Two equal parts, 27.5 mm apart, form the upper arm of a tabletop robot and hold its shoulder and elbow servos between them. Datum: the shoulder axis, x forward, y up.

- The elbow axis is at (26, 92).
- Both servo cases, 40.3 x 20 mm, reach into or through each part. The shoulder's stands upright, centred on (0, 10), with M3 screws at x ±5, y −13.95 and 34.05. The elbow's lies level, centred on (16, 92), with M3 screws at x −8.05 and 39.95, y 87 and 97.
- A 5 mm bar with M3 ends ties the pair at (−11.8, 61).
- The arm swings 90 degrees each way over a bracket's web: below the shoulder axis, stay within 22.5 mm of it.
- Load on each part: 0.29 N m and 1.9 N, in its plane.
- 600 a year.

Both servos need the same thing of the plate: a window and four screw holes in one plane. A flat plate gives that, and one shape serves both sides of the arm. It is laser-cut from 3 mm ABS.

The windows are 41.1 x 20.6 mm, 0.3 to 0.4 mm clear of the cases all round. The outline follows the servos and leaves 3.7 mm beside each window. Beside the shoulder servo, each such strip takes 290 / 24.3 = 12 N lengthwise and 0.95 N across a 41 mm span. Together that makes under 4 MPa, a tenth of what ABS stands.

The lower corners are cut off, so that they swing on a radius of about 20 mm and clear the web. The tie bar's hole keeps 2 mm from the nearest of four slanted slots in the neck. Two M2 holes sit near the outline's corners.

The model, in build123d:

```python
"""Upper arm plate."""

from build123d import *

SHEET = 3  # black ABS
M2_HOLE, M3_HOLE = 2.2, 3.2
CORNER = 2
SERVO_L, SERVO_W, SERVO_AXIS = 40.3, 20, 10.1
SERVO_MID = SERVO_AXIS - SERVO_L / 2
EAR_PITCH = (48, 10)
HEAD_EAR, TAIL_EAR = ([(SERVO_MID + i * EAR_PITCH[0] / 2, j * EAR_PITCH[1] / 2) for j in (1, -1)] for i in (1, -1))  # holes at the output's end and at the other
EAR_HOLES = HEAD_EAR + TAIL_EAR
WINDOW = (SERVO_L + 0.8, SERVO_W + 0.6)
SLOT_SLANT, SLOTS = 10, 4
ELBOW_AT = (26, 92)  # forward and up from the shoulder
UPPER_OUTLINE = [(-9, -18), (9, -18), (14, -13), (14, 51), (11, 57), (11, 72), (17, 78), (39, 78), (44, 83), (44, 101), (39, 106), (22, 106), (19, 109), (11, 109), (8, 106),
                 (-9, 106), (-16, 96), (-16, 26), (-14, 22), (-14, -13)]
CORNER_SCREWS = [(-13, 28), (15, 105.5)]
ARM_SLOT, ARM_SLOT_FIRST, ARM_SLOT_PITCH = (15.5, 6), (-0.5, 42), 10
TIE_AT = (-11.8, 61)


def servo_seat():
    """Window and ear holes of a standard servo, about its output."""
    with BuildSketch() as seat:
        with Locations((SERVO_MID, 0)):
            Rectangle(*WINDOW)
        with Locations(*EAR_HOLES):
            Circle(M3_HOLE / 2)
    return seat.sketch


seat = servo_seat()
with BuildPart() as plate:
    with BuildSketch() as outline:
        Polygon(*UPPER_OUTLINE, align=None)
        fillet(outline.vertices(), CORNER)
        add(seat, rotation=-90, mode=Mode.SUBTRACT)
        with Locations(ELBOW_AT):
            add(seat, mode=Mode.SUBTRACT)
        with Locations(*[(ARM_SLOT_FIRST[0], ARM_SLOT_FIRST[1] + ARM_SLOT_PITCH * k) for k in range(SLOTS)]):
            SlotOverall(*ARM_SLOT, rotation=SLOT_SLANT, mode=Mode.SUBTRACT)
        with Locations(TIE_AT):
            Circle(M3_HOLE / 2, mode=Mode.SUBTRACT)
        with Locations(*CORNER_SCREWS):
            Circle(M2_HOLE / 2, mode=Mode.SUBTRACT)
    extrude(amount=SHEET)

result = plate.part
```
